- Clamps a vane motor into its aluminium housing, and offers the thread that the tool's angle head is drawn up to.
- Datum: the front face of the motor's 8 × 22 × 7 bearing; forward is positive.
- Housing: M33 × 1 right-hand, from −4.5 to its mouth at 4. All the clamping must go through the bearing's outer ring.
- Motor's front plate: a 25.98 mm hub from −0.3 to −4.5, to be centred here; behind it is a 31 mm flange.
- Coupling nut: M28 × 1 left-hand, from 9 to 15, with its rear face at 9.
- Bearing collar: 21.98 mm across, from 10 to 21.5. The ring centres it and backs it at 10.
- A 14 mm coupling turns inside.
- Tightened to 35 N·m. The coupling nut is later tightened to 20 N·m and drags the ring in its loosening direction.
- One per tool, 5,000 tools a year.

Head and motor must line up, so one ring carries both threads and both centring bores. It is turned from 11SMnPb30 and blackened.

At the rear, a 26 mm bore takes the motor's hub, and a shoulder with a 19 mm bore presses on the bearing's outer ring. The ring stays 0.4 mm off the housing's mouth and 0.5 mm off the flange, so the bearing takes all the clamping. At the front, a 22 mm bore centres the collar and ends in a shoulder at 10.

The threads are 5.3 mm (M28) and 6.4 mm (M33) long, each with a 2 mm relief. Between them is a 34 mm rim, 3.8 mm wide, milled to a 32 mm hexagon. A spanner there tightens the ring, and one less than 5 mm thick, which goes between housing and coupling nut, holds it while the nut pulls the other way.

A 25 mm recess, 4 mm long, takes out weight where nothing seats.

The model, in OpenSCAD:

```openscad
// Lock ring. z = 0 is its front end, 15.5 mm ahead of the motor bearing's front face, and z runs back.
//
// Names in _X count back from a point 42 mm ahead of that face.

$fn = 96;
eps = 0.01;

edge = 0.3;  // chamfer of a plain edge

FRONT = [8, 22, 7];  // 608: bore, outside, width
PINION_BEARING = [10, 22, 6];  // 6900
HEAD_THREAD = 28;  // M28x1, left-hand
RELIEF = 2;  // width of a thread's relief
NECK_THREAD_L = 5.3;
UNION_FLATS = 32;
RING_D = 34;
RING_X = 33.8;
RING_L = 3.8;
RING_NOSE_X = RING_X - RELIEF - NECK_THREAD_L;
COLLAR_END_X = 32;
COLLAR_BORE = 19;
RING_RECESS_D = 25;  // saves weight
RING_RECESS_X = 34.5;
RING_RECESS_L = 4;
BODY_THREAD = 33;  // M33x1
FRONT_X = 42;  // front bearing's face
WEB = 3;  // the plate's web behind it
FRONT_HUB_D = 26;
FRONT_FLANGE_L = 5.5;
CYLINDER_X = FRONT_X + FRONT[2] + WEB;
FLANGE_X = CYLINDER_X - FRONT_FLANGE_L;
RING_END_X = FLANGE_X - 0.5;

// turned outlines, as points [d, x]
LOCK_RING = [
    [HEAD_THREAD - 2 * 0.6, RING_NOSE_X],
    [HEAD_THREAD, RING_NOSE_X + 0.6],
    [HEAD_THREAD, RING_X - RELIEF],
    [HEAD_THREAD - 1.5, RING_X - RELIEF],
    [HEAD_THREAD - 1.5, RING_X],
    [RING_D - 2 * 0.5, RING_X],
    [RING_D, RING_X + 0.5],
    [RING_D, RING_X + RING_L - 0.5],
    [RING_D - 2 * 0.5, RING_X + RING_L],
    [BODY_THREAD - 1.5, RING_X + RING_L],
    [BODY_THREAD - 1.5, RING_X + RING_L + RELIEF],
    [BODY_THREAD, RING_X + RING_L + RELIEF],
    [BODY_THREAD, RING_END_X - 0.6],
    [BODY_THREAD - 2 * 0.6, RING_END_X],
];
LOCK_RING_BORE = [
    [PINION_BEARING[1] + 2 * edge, RING_NOSE_X],
    [PINION_BEARING[1], RING_NOSE_X + edge],
    [PINION_BEARING[1], COLLAR_END_X],
    [COLLAR_BORE, COLLAR_END_X],
    [COLLAR_BORE, RING_RECESS_X],
    [RING_RECESS_D, RING_RECESS_X],
    [RING_RECESS_D, RING_RECESS_X + RING_RECESS_L],
    [COLLAR_BORE, RING_RECESS_X + RING_RECESS_L],
    [COLLAR_BORE, FRONT_X],
    [FRONT_HUB_D, FRONT_X],
    [FRONT_HUB_D, RING_END_X - edge],
    [FRONT_HUB_D + 2 * edge, RING_END_X],
];

// Half section for a revolve about Z.
module section(outside, inside) {
    back = [for (i = [len(inside) - 1 : -1 : 0]) inside[i]];
    polygon([for (p = concat(outside, back)) [p[0] / 2, p[1] - RING_NOSE_X]]);
}

module ring() {
    rotate_extrude() section(LOCK_RING, LOCK_RING_BORE);
}

// a hexagon with its corners on X
module flats() {
    translate([0, 0, RING_X - RING_NOSE_X - eps])
        linear_extrude(RING_L + 2 * eps)
            difference() {
                circle(r = RING_D);
                circle(d = UNION_FLATS / cos(30), $fn = 6);
            }
}

difference() {
    ring();
    flats();
}
```
